- Outer layer of a three-layer rod head, which joins a syringe's plunger to an M4 pivot on a model excavator's arm. One lies on each side of a 3 mm middle layer.
- Datum: the pivot; x toward the syringe.
- Plunger axis: y = 7.5. Its thumb disc, 15 mm diameter and 1.6 mm thick, is centred at x = 20.2.
- Behind the disc, the stem is a cross of ribs 11.4 mm wide and 1.1 mm thick. Only the rib that stands across the layers passes through this one.
- A rubber band, 1.6 x 1.1 mm, hooks on near (14.5, 12.5) and pulls toward the syringe with up to 4.5 N.
- The head turns in a fork 9.5 mm wide, or 10 mm at the boom.
- Push 40 N, shared by the layers; pull about 10 N.
- 3,000 a year.

The head must push and pull a plunger that was made for a thumb. A T-shaped slot does both. Its cross-bar, 17 x 1.85 mm, takes the disc, and its stem, 1.4 mm wide, lets the 1.1 mm rib out toward the syringe. In a pull, the disc bears on lips 5.4 mm deep.

Three layers of 3 mm make 9 mm, which turns freely even in the 9.5 mm fork. MDF is strong enough, though the push isn't spread over the disc's whole face. The plunger's axis runs 7.5 mm from the pivot, as far as the disc's edge, so the disc tips in its slot and bears near that edge. If only the outermost 3 mm bear, that is about 22 mm² over the three layers, and some 45 N there, with the tipping, make 2 MPa. MDF takes about 10 MPa in its plane. A laser cuts slots this narrow in one pass.

The plate is 25 mm high, which leaves more than 3 mm beyond each end of the cross-bar, and has a 5 mm radius round the 4.2 mm pivot hole. The band slips through a 1.6 mm slit into a 2.4 mm hole. The slit opens away from the syringe, so the band's pull keeps it in.

The model, in build123d:

```python
"""Head plate."""

from collections import namedtuple
from math import asin, atan2, cos, degrees, hypot, radians, sin
from build123d import *

T = 3                       # MDF sheet, to be set to each batch's thickness
PLAY = 0.25                 # of the disc in the cross-bar
TAB = 10
M4_HOLE = 4.2
EYE_R = 5                   # round an M4 pivot
OFFSET = 7.5                                # of the syringe from the pins
CAGE_R = 3
HEAD_L, HEAD_H, DISC_X, DISC_SLOT = 26.5, 20, 20.2, 17
HEAD_NOTCH, NOTCH_W, NOTCH_D = ((14.5, 12.5), (10.5, 16.5)), 1.6, 2.4
HEAD_BROW = (17, 19.5, 14)
STEM_SLOT = 1.4
DISC_T = 1.6
Eye = namedtuple("Eye", "x y r")


def turned(point, angle, origin=(0, 0)):
    """The point, turned anticlockwise and then moved to origin."""
    c, s = cos(radians(angle)), sin(radians(angle))
    return origin[0] + point[0] * c - point[1] * s, origin[1] + point[0] * s + point[1] * c


def heading(a, b):
    return degrees(atan2(b[1] - a[1], b[0] - a[0]))


def distance(a, b):
    return hypot(b[0] - a[0], b[1] - a[1])


def middle(a, b):
    return (a[0] + b[0]) / 2, (a[1] + b[1]) / 2


def tangent(a, b):
    """The straight edge from one corner or eye to the next, going anticlockwise."""
    ra, rb = (n.r if isinstance(n, Eye) else 0 for n in (a, b))
    angle = heading(a, b) - degrees(asin((rb - ra) / distance(a, b)))
    return turned((0, -ra), angle, a), turned((0, -rb), angle, b)


def outline(*nodes):
    """A face, anticlockwise round corners (x, y), rounded corners (x, y, radius) and eyes."""
    edges = [tangent(a, b) for a, b in zip(nodes, nodes[1:] + nodes[:1])]
    with BuildSketch() as sketch:
        with BuildLine():
            for node, before, after in zip(nodes, edges[-1:] + edges, edges):
                Line(*after)
                if isinstance(node, Eye):
                    TangentArc(before[1], after[0], tangent=Vector(before[1]) - Vector(before[0]))
        make_face()
        for node in nodes:
            if len(node) == 3 and not isinstance(node, Eye):
                fillet(sketch.vertices().sort_by_distance(node[:2])[0], node[2])
    return sketch.sketch


def slots(points, length=TAB, angle=0, width=T):
    with Locations(*points):
        Rectangle(length, width, rotation=angle, mode=Mode.SUBTRACT)


def holes(points, d):
    with Locations(*points):
        Circle(d / 2, mode=Mode.SUBTRACT)


def panel(x0, x1, y0, y1, r=0, mode=Mode.ADD):
    with Locations(middle((x0, y0), (x1, y1))):
        if r:
            RectangleRounded(x1 - x0, y1 - y0, r, mode=mode)
        else:
            Rectangle(x1 - x0, y1 - y0, mode=mode)


def rod_head(stem):
    """The pin is at the origin, the syringe toward +x; stem is the way for the plunger's ribs."""
    eye, mouth = HEAD_NOTCH
    with BuildSketch() as sketch:
        add(outline(Eye(0, 0, EYE_R), (HEAD_L, -EYE_R, CAGE_R), (HEAD_L, HEAD_H, CAGE_R), HEAD_BROW))
        holes([(0, 0)], M4_HOLE)
        slots([(DISC_X, OFFSET)], DISC_SLOT, 90, DISC_T + PLAY)
        panel(DISC_X, HEAD_L, OFFSET - stem / 2, OFFSET + stem / 2, mode=Mode.SUBTRACT)
        holes([eye], NOTCH_D)
        slots([middle(eye, mouth)], distance(eye, mouth), heading(eye, mouth), NOTCH_W)
    return sketch.sketch


with BuildPart() as part:
    extrude(rod_head(STEM_SLOT), amount=T)

result = part.part
```
